On a powered leg support, a thigh link swings 30° to either side on a pin below the hip drive. Design that pin; 200 are needed each year.

All positions are from the middle of the hinge, along its axis.
- A fork's two ears run from 13.6 to 22.1 mm on each side and are 18 mm thick. Nothing may stand out beyond that thickness.
- Each ear holds a lined, flanged bush with an 8 mm bore, from 12.6 to 22.1 mm.
- The link's head fills the middle 25 mm and has a reamed 8 mm hole. An M4 set screw at its centre bears on the pin, so that pin and link turn together.

The leg's push puts 35 N m across the pin. The link's own faces take the axial push of up to 154 N on the bush flanges. Sweat, dust and lint reach the joint. The link must come off for service, and the pin must not work its way out if the set screw loosens.

The pin runs in lined bushes and meets sweat, so it needs a hard, smooth, stainless surface: 420 steel, turned, hardened to 50 HRC and ground to 7.97 mm, which leaves 0.03 mm of play.

Over 34.7 mm between bush centres, 35 N m gives about 1,010 N per bush. At the link's edge, 4.85 mm inward, the pin bends under 4.9 N m. With a 5 mm bore the stress is about 120 MPa, low for this steel, so the bore stays and saves weight.

A 12 mm head holds one end and a spring clip in a 6 mm groove the other, so the pin stays in without the set screw. Both fit within the fork's 18 mm. Head and groove stand 44.4 mm apart over a 44.2 mm fork, so the ears are not pinched.

The bore stops 3.2 mm short of the groove, which would otherwise have a wall of only 0.5 mm. A relief under the head gives the grinding wheel its run-out.

The part in CadQuery (millimetres):

```python
"""Hinge pin: z runs along it from the head's inner face, which lies 22.2 mm from the middle of the hinge."""

import cadquery as cq

FORK_GAP = 27.2
EAR_W = 8.5
PIN_D = 8
PIN_PLAY = 0.03
PIN_HEAD_D = 12
PIN_HEAD_T = 2.5
CLIP_GROOVE_D = 6
PIN_TIP = 2
PIN_RELIEF = 0.5
PIN_BORE = 5
FORK_W = FORK_GAP + 2 * EAR_W

PIN_FLOAT, PIN_STOCK = 0.1, 0.1  # head and clip run clear of the ears; left on the shank for grinding
GROOVE_Z, PIN_BORE_END = FORK_W + 2 * PIN_FLOAT, FORK_W - 3

shank_r = (PIN_D - PIN_PLAY) / 2
relief_r = PIN_D / 2 - PIN_STOCK

pin = (
    cq.Workplane("XZ")
    .moveTo(0, -PIN_HEAD_T)
    .lineTo(PIN_HEAD_D / 2, -PIN_HEAD_T)
    .lineTo(PIN_HEAD_D / 2, 0)
    .lineTo(relief_r, 0)
    .threePointArc((relief_r - PIN_RELIEF, PIN_RELIEF), (relief_r, 2 * PIN_RELIEF))  # run-out for the grinding wheel
    .lineTo(shank_r, 2 * PIN_RELIEF)
    .lineTo(shank_r, GROOVE_Z)
    .lineTo(CLIP_GROOVE_D / 2, GROOVE_Z)
    .lineTo(CLIP_GROOVE_D / 2, GROOVE_Z + 0.8)
    .lineTo(shank_r, GROOVE_Z + 0.8)
    .lineTo(shank_r, GROOVE_Z + 0.8 + PIN_TIP)
    .lineTo(0, GROOVE_Z + 0.8 + PIN_TIP)
    .close()
    .revolve(360, (0, 0), (0, 1))
    .faces("<Z or >Z")
    .edges()
    .chamfer(0.6)
)

bore = cq.Workplane("XY", origin=(0, 0, -PIN_HEAD_T)).circle(PIN_BORE / 2).extrude(PIN_HEAD_T + PIN_BORE_END)

result = pin.cut(bore)
```
